- Needed: 4,000 a year, for an artificial foot that has no ankle hinge. This blade is the main spring between ankle and toe.
- Datum: ground below the ankle centre; x forward, y sideways, z up, mm.
- Ankle end: lies flat on a shim at z = 192, from x = -13 to 18, between cheeks 38.6 apart. Four M6 bolts pass at x = -5 and 10, y = ±8. A plate above is set to suit.
- A thin companion blade runs inside the curve, 1 mm away. Its outer face turns down through 105° on a 29 radius about x = -13, z = 162. Further down it will follow this blade.
- Toe end: rests on a sole leaf at z = 28.5, up to x = 123, with two M5 bolts at x = 102.9 and 116.9.
- Rubber wedges press on its underside between x = -16 and 38 with up to 3.9 kN at heel strike.
- Loads: 1,334 N up at x = 75 when standing; at push-off 1,600 N up at x = 132. Assume that the companion takes nothing.

Push-off governs. A section 38 wide and 10 thick has a modulus of 633 mm³, so 1,600 N x 180 mm gives 455 MPa at the rear of the bend. The tight curve raises this to 502 MPa on the inner face. Aluminium 7075 would yield at about 500 and tire long before, so the blade is Ti-6Al-4V, which yields at 880.

The blade turns round the companion on a 30 mm inside radius, too tight for a cold bend in this alloy at 10 mm. It is therefore forged hot, lying on its side, then annealed and milled all over.

The moment falls toward the toe, so the width does too: from 38 at about x = -11 to 16 at about x = 77. That saves mass and lets the forefoot give. The ankle end stays full width for its four 6.4 mm holes; the toe has two of 5.5 mm in line.

Fretting under the clamp is not covered by this sum. A cyclic test has to clear it.

The model, in build123d:

```python
"""Outer blade."""

import math
from collections import namedtuple
from build123d import *

MEDIAL = (0, 1, 0)
DOWN = (0, 0, -1)
SIDES = (-1, 1)
DRILL_POINT = 118
Drilling = namedtuple("Drilling", "at along d depth thread thread_depth lead", defaults=(0, 0, 0))


def polar(radius, degrees, centre=(0, 0)):
    return centre[0] + radius * math.cos(math.radians(degrees)), centre[1] + radius * math.sin(math.radians(degrees))


BALL_BED = 19.5
SHELL_WALL = 2.5
INNER_BLADE_T, OUTER_BLADE_T, BLADE_W, BLADE_GAP, BLADE_CORNER = 4, 10, 38, 1, 13.5  # the outer blade takes most of the ankle's moment and bears the heel wedges, so in titanium it is the thicker
BLADE_TOE_W, BLADE_TOE_CORNER = 16, 4
Leaf = namedtuple("Leaf", "depth thickness taper")  # depth counts outward from the companion's inner face; between these angles of the instep it narrows as its moment falls
OUTER_LEAF = Leaf(INNER_BLADE_T + BLADE_GAP, OUTER_BLADE_T, (222, 262))
ANKLE_R, ANKLE_X, ANKLE_Z, ANKLE_BEND, BLADE_STRAIGHT, BLADE_TOP_FLAT, BLADE_TOE_FLAT = 25, -13, 162, 105, 12, 31, 26
BLADE_STACK = INNER_BLADE_T + BLADE_GAP + OUTER_BLADE_T
BLADE_SEAT = ANKLE_Z + ANKLE_R
SOLE_BLADE_T = 6.5
SOLE_BLADE_TOP = BALL_BED + SHELL_WALL + SOLE_BLADE_T
INSTEP_START = polar(BLADE_STRAIGHT, 180 + ANKLE_BEND, polar(ANKLE_R, 90 + ANKLE_BEND, (ANKLE_X, ANKLE_Z)))
INSTEP_R = (INSTEP_START[1] - SOLE_BLADE_TOP - BLADE_STACK) / (1 + math.cos(math.radians(ANKLE_BEND)))
INSTEP_CENTRE = polar(INSTEP_R, ANKLE_BEND - 90, INSTEP_START)
TOE_BOLT_PITCH, ANKLE_BOLT_HOLE, TOE_BOLT_HOLE = 14, 6.4, 5.5
ANKLE_BOLTS = [(x * 7.5, y * 8) for x in SIDES for y in SIDES]  # M6, class 12.9, 14 kN each at 15 N m: the clamp stays shut at push-off
ANKLE_CLAMP_X, TOE_CLAMP_X = ANKLE_X + BLADE_TOP_FLAT / 2, INSTEP_CENTRE[0] + BLADE_TOE_FLAT / 2
TOE_BOLTS = [TOE_CLAMP_X + side * TOE_BOLT_PITCH / 2 for side in SIDES]


def outline(corners, plane=Plane.XY, grow=0):
    """A polygon whose corners are rounded by their third number."""
    with BuildSketch() as sketch:
        with BuildLine():
            Polyline([corner[:2] for corner in corners], close=True)
        make_face()
        for x, y, radius in (corner for corner in corners if len(corner) == 3):
            fillet(sketch.vertices().sort_by_distance((x, y, 0))[0], radius)
        if grow:
            offset(amount=grow)
    return plane * sketch.sketch


def across(corners, grow=0, plane=Plane.XZ, width=300):
    """An outline drawn right through the leg."""
    with BuildPart() as prism:
        extrude(outline(corners, plane.offset(-width / 2), grow), width, dir=plane.z_dir)
    return prism.part


def half_section(*points):
    """The section of a turned piece, to revolve about Z."""
    with BuildSketch(Plane.XZ) as sketch:
        with BuildLine():
            for start, end in zip(points, (*points[1:], points[0])):
                if len(end) == 3:
                    RadiusArc(start[:2], end[:2], end[2])
                else:
                    Line(start[:2], end)
        make_face()
    return sketch.sketch


def drill(*holes, flat=False):
    """Feature: drilled, tapped and chamfered holes; flat ones are bored or milled."""
    for hole in holes:
        mouth = (hole.thread or hole.d) / 2
        point = 0 if flat else hole.d / 2 / math.tan(math.radians(DRILL_POINT / 2))
        wall = [(mouth + hole.lead + 0.3, -0.3), (mouth, hole.lead)] if hole.lead else [(mouth, -0.3)]
        if hole.thread:
            wall += [(mouth, hole.thread_depth), (hole.d / 2, hole.thread_depth)]
        section = half_section((0, -0.3), *wall, (hole.d / 2, hole.depth), (0, hole.depth + point))
        revolve(Plane(hole.at, z_dir=hole.along) * Rot(0, 0, 37) * section, Axis(hole.at, hole.along), mode=Mode.SUBTRACT)


def blade_profile(depth, thickness, stock=0):
    ankle, top_x, toe_x = (ANKLE_X, ANKLE_Z), ANKLE_X + BLADE_TOP_FLAT, INSTEP_CENTRE[0] + BLADE_TOE_FLAT
    with BuildSketch(Plane.XZ) as profile:
        with BuildLine():
            ends = []
            for below in (depth, depth + thickness):
                bend = CenterArc(ankle, ANKLE_R + below, 90, ANKLE_BEND)
                instep = CenterArc(INSTEP_CENTRE, INSTEP_R + below, 90 + ANKLE_BEND, 180 - ANKLE_BEND)
                Line(bend @ 1, instep @ 0)
                ends.append((Line(bend @ 0, (top_x, (bend @ 0).Y)) @ 1, Line(instep @ 1, (toe_x, (instep @ 1).Y)) @ 1))
            for inner, outer in zip(*ends):
                Line(inner, outer)
        make_face()
        if stock:
            offset(amount=stock)
    return profile.sketch


def on_instep(depth, thickness, angle):
    """A point of an upper blade's middle line."""
    return Plane.XZ.from_local_coords(polar(INSTEP_R + depth + thickness / 2, angle, INSTEP_CENTRE))


def beside_blade(depth, thickness, taper, stock=0):
    """The room on both sides of an upper blade where it narrows."""
    wide, narrow = (on_instep(depth, thickness, angle) for angle in taper)
    chord = Plane(wide, x_dir=narrow - wide, z_dir=(narrow - wide).cross(Vector(MEDIAL)))
    waste = ((0, BLADE_W / 2), ((narrow - wide).length, BLADE_TOE_W / 2), (250, BLADE_TOE_W / 2), (250, BLADE_W), (0, BLADE_W))
    return [across([(x, side * (y + stock)) for x, y in waste], plane=chord, width=140) for side in SIDES]


def blade(depth, thickness, taper):
    """An upper blade."""
    with BuildPart() as leaf:
        extrude(blade_profile(depth, thickness), BLADE_W / 2, both=True)
        add(beside_blade(depth, thickness, taper), mode=Mode.SUBTRACT)
        for end, radius in ((-1, BLADE_CORNER), (0, BLADE_TOE_CORNER)):
            fillet(leaf.edges().filter_by(Axis.Z).group_by(Axis.Z)[end].group_by(Axis.X)[-1], radius)
        drill(*blade_holes(depth, thickness), flat=True)
    return leaf.part


def blade_holes(depth, thickness):
    return [*(Drilling((ANKLE_CLAMP_X + x, y, BLADE_SEAT + depth + thickness), DOWN, ANKLE_BOLT_HOLE, thickness + 1) for x, y in ANKLE_BOLTS),
            *(Drilling((x, 0, SOLE_BLADE_TOP + BLADE_STACK - depth), DOWN, TOE_BOLT_HOLE, thickness + 1) for x in TOE_BOLTS)]


result = blade(*OUTER_LEAF)
```
